A coil's wire end is joined to a circuit board by this terminal. It is pressed into a plastic boss, in a hole 1.18 mm across and 3 mm deep. Measured from the floor of that hole, the boss ends at 3 mm, and the board, which the terminals support, lies from 5 to 6.6 mm with 1.6 mm holes. Resin later covers everything up to 8.2 mm. One turn of 0.85 mm enamelled wire goes round the terminal between boss and board, and both joints are soldered. The current is 5.4 A, with peaks of 16.9 A. There are 24 in a motor and 480,000 a year.

At 480,000 a year I want no turning chips: the pin is cut from 1.2 mm brass wire, and its one thick place is upset. C260 heads well, and takes tin for the solder.

That thick place is a collar, 2 mm across and 0.5 mm thick, with its top at 5 mm. It is wider than the board's hole, so the board rests on it. Below it, 1.5 mm remains above the boss for the 0.85 mm wire.

The foot is 0.02 mm larger than its hole and is knurled, so it holds while the wire pulls. The pin is 7.3 mm long. It stands 0.7 mm out of the board for the solder and ends 0.9 mm under the resin's surface. Both ends taper over 0.3 mm to find their holes. At 5.4 A the section of 1.13 mm² carries 4.8 A/mm², over only a few millimetres.

The part in CadQuery (millimetres):

```python
"""Terminal pin. Its foot is knurled."""

import cadquery as cq

CHEEK_H = 6
PIN_D = 1.2
PIN_L = 7.3
PIN_FOOT = 1
PIN_COLLAR_D, PIN_COLLAR_T = 2, 0.5

PIN_SHOULDER = CHEEK_H - PIN_FOOT  # the board lies on the collar
PIN_PROFILE = [
    (0, 0), (PIN_D / 2 - 0.15, 0), (PIN_D / 2, 0.3), (PIN_D / 2, PIN_SHOULDER - PIN_COLLAR_T), (PIN_COLLAR_D / 2, PIN_SHOULDER - PIN_COLLAR_T), (PIN_COLLAR_D / 2, PIN_SHOULDER),
    (PIN_D / 2, PIN_SHOULDER), (PIN_D / 2, PIN_L - 0.3), (PIN_D / 2 - 0.15, PIN_L), (0, PIN_L)]

# Corners (radius, z), to be revolved about z.
pin = cq.Workplane("XZ").polyline(PIN_PROFILE).close().revolve(360, (0, 0), (0, 1))

result = pin
```
